This piece joins four tubes at the top of a bicycle's seat tube and clamps the seatpost. Take the crossing of the seat tube and top tube axes as datum.

- Seat tube: 28.6 mm, leaning back at 71 degrees to the horizontal, ending 14 mm above the datum along its axis. It is reamed to 26.7 for a 26.6 mm post.
- Top tube: 25.4 mm, running level to the front.
- Two seatstays: 12.7 mm. Their top ends are 4.8 mm ahead, 13 below and 22 to each side; they run down to points 267.7 behind, 431 below and 65 to each side.
- Binder bolt: M6 in an 8 mm sleeve, made to clamp 16 mm between its heads, which are just under 13 mm across; tightened to 6 Nm.

The rider puts 1,000 N on the post. Torch operators assemble the frames, 20,000 a year, outdoors use.

Four tubes at odd angles and a clamp in one piece call for an investment casting, in steel so that it can be brazed. The sockets are bored 0.15 mm over the tubes, a capillary gap, with 1.7 mm walls. The collar is 50 mm long, level with the seat tube's end. The top tube's socket is cut back on its flanks to a point above and below. A small grooved saddle on each side cradles a seatstay.

Two ears behind the collar, 22 mm across, take the bolt. Recesses 3 mm deep leave the 16 mm that the bolt clamps, and the holes are 8.5 mm. At 6 Nm the bolt pulls about 6 / (0.2 x 0.006) = 5 kN.

The clamp has to shrink the tube by 0.1 mm in diameter, 0.3 mm round the girth, so a 2 mm slit is ample. It is sawn after brazing, through lug and tube together, so the two slits line up. An 80 mm saw cannot get that deep: its axis would be 46 - 34.5 = 11.5 mm behind the ears, and a saw of that size has a 22 mm bore and wider clamping collars. So the slit is drawn for a 100 mm saw with its axis 56 mm behind the seat tube's, 21.5 mm clear of the ears, which leaves room for collars up to 43 mm across; it ends 24 mm below the datum and leaves the collar's last 12 mm whole. The seat tube's designer is asked to draw the tube's slit with the same saw and axis.

The model, in FreeCAD:

```python
"""Seat lug. The origin is the crossing of the seat tube and top tube axes; z runs up the seat tube, not plumb, and x to the rear.

STAY_TOP is taken from the ground under the bottom bracket, with z plumb, and STAY_APEX from the rear axle."""

from math import radians, sin
import FreeCAD as App
import Part
from FreeCAD import Vector

X, Y = Vector(1, 0, 0), Vector(0, 1, 0)
WHEEL_R, DROP, REAR_CENTRE = 336, 60, 455
SEAT_ANGLE, TOP_TUBE_HEIGHT = 71, 762
GAP = 0.15
LUG_WALL = 1.7
TOP_TUBE = (25.4, 1)
MAIN_TUBE = (28.6, 1)
SEATSTAY = (12.7, 1)
SOCKET_REACH, LUG_POINT, LUG_LENGTHS, SEAT_TOP, SLIT, SAW_D, SAW_AT = 54, 14, (56, 42, 50), 14, 2, 100, (56, 6)  # the saw's collars pass behind the ears
EAR_AT, EAR_D, EAR_WIDTH, EAR_HOLE, EAR_RECESS = (25.5, 3), 18, 22, 8.5, (13, 3)  # for a standard 8 x 16 sleeve binder bolt, M6 at 6 Nm
STAY_TOP = Vector(162.5, 22, 749)
STAY_APEX = Vector(-20, 65, -5)
BRACKET, REAR = Vector(0, 0, WHEEL_R - DROP), Vector(REAR_CENTRE, 0, WHEEL_R)
SEAT = App.Placement(BRACKET, App.Rotation(Y, 90 - SEAT_ANGLE))
SEAT_LENGTH = (TOP_TUBE_HEIGHT - BRACKET.z) / sin(radians(SEAT_ANGLE))
SEAT_JOINT = SEAT * App.Placement(Vector(0, 0, SEAT_LENGTH), App.Rotation())
APEX = REAR + STAY_APEX
SEATSTAY_RUN = (APEX - STAY_TOP).Length


def along(start, end):
    """A place at start whose z points to end, with y across the bicycle."""
    way = end - start
    across = Vector(0, 1, 0)
    return App.Placement(start, App.Rotation(across.cross(way), across, way, "ZXY"))


def sided(point, side):
    return Vector(point.x, side * point.y, point.z)


def seatstay_axis(side):
    return along(sided(APEX, side), sided(STAY_TOP, side))


def rod(d, start, end, at=App.Placement()):
    part = Part.makeCylinder(d / 2, end - start)
    part.Placement = at * App.Placement(Vector(0, 0, start), App.Rotation())
    return part


def lug_d(size):
    return size[0] + GAP + 2 * LUG_WALL


def socket(size, reach, at):
    """A lug's socket, cut back on its flanks to a point above and below."""
    r = lug_d(size) / 2 + 1
    outline = [(-r, 0), (r, 0), (r, reach - LUG_POINT), (0, reach), (-r, reach - LUG_POINT), (-r, 0)]
    profile = Part.makePolygon([Vector(-r, y, z) for y, z in outline])
    part = Part.Face(profile).extrude(Vector(2 * r, 0, 0))
    point = max(part.Edges, key=lambda edge: edge.CenterOfMass.z)
    part = part.makeFillet(5, [point]).common(rod(lug_d(size), 0, reach))
    part.Placement = at * part.Placement
    return part


def slot(length, d, height, at):
    """A round-ended bar, long in y, that rises from the place at."""
    r, y = d / 2, (length - d) / 2
    outline = Part.Wire([
        Part.LineSegment(Vector(r, -y, 0), Vector(r, y, 0)).toShape(),
        Part.Arc(Vector(r, y, 0), Vector(0, y + r, 0), Vector(-r, y, 0)).toShape(),
        Part.LineSegment(Vector(-r, y, 0), Vector(-r, -y, 0)).toShape(),
        Part.Arc(Vector(-r, -y, 0), Vector(0, -y - r, 0), Vector(r, -y, 0)).toShape(),
    ])
    part = Part.Face(outline).extrude(Vector(0, 0, height))
    part.Placement = at
    return part


def binder_slit(joint):
    """One saw cut through seat lug and seat tube."""
    at = App.Placement(Vector(SAW_AT[0], 0, joint + SAW_AT[1]), App.Rotation(X, 90))
    return rod(SAW_D, -SLIT / 2, SLIT / 2, at)


SEAT_SOCKET = App.Placement(Vector(0, 0, 0), App.Rotation(Y, SEAT_ANGLE - 180))


def seat_lug_casting():
    foot, ear = SEAT_TOP - LUG_LENGTHS[2], Vector(EAR_AT[0], 0, EAR_AT[1])
    saddle = (
        SEAT_JOINT.inverse()
        * along(sided(STAY_TOP, 0), sided(APEX, 0))
        * App.Placement(Vector(0, 0, 4), App.Rotation(X, 90))
    )
    part = rod(lug_d(MAIN_TUBE), foot, SEAT_TOP)
    part = part.fuse(socket(TOP_TUBE, SOCKET_REACH, SEAT_SOCKET))
    # the ears run into the collar at their full height
    ears = Part.makeBox(
        2 * EAR_D, EAR_WIDTH, EAR_D,
        Vector(EAR_AT[0] - 1.5 * EAR_D, -EAR_WIDTH / 2, EAR_AT[1] - EAR_D / 2),
    )
    corners = [edge for edge in ears.Edges if abs(edge.tangentAt(edge.FirstParameter).y) > 0.99]
    part = part.fuse(ears.makeFillet(EAR_D / 2 - 1, corners))
    # a saddle for each seatstay
    width = STAY_TOP.y - 2
    part = part.fuse(slot(18, 8, 2 * width, saddle * App.Placement(Vector(0, 0, -width), App.Rotation())))
    for side in (1, -1):
        part = part.cut(
            rod(SEATSTAY[0] + GAP, SEATSTAY_RUN - 40, SEATSTAY_RUN + 40, SEAT_JOINT.inverse() * seatstay_axis(side))
        )
        part = part.cut(
            rod(
                EAR_RECESS[0], EAR_WIDTH / 2 - EAR_RECESS[1], EAR_WIDTH / 2,
                App.Placement(ear, App.Rotation(X, side * 90)),
            )
        )
    part = part.cut(rod(EAR_HOLE, -EAR_WIDTH, EAR_WIDTH, App.Placement(ear, App.Rotation(X, 90))))
    part = part.cut(rod(MAIN_TUBE[0] + GAP, foot, SEAT_TOP))
    return part.cut(rod(TOP_TUBE[0] + GAP, 0, SOCKET_REACH, SEAT_SOCKET))


result = seat_lug_casting().cut(binder_slit(0)).removeSplitter()
Part.show(result)
```
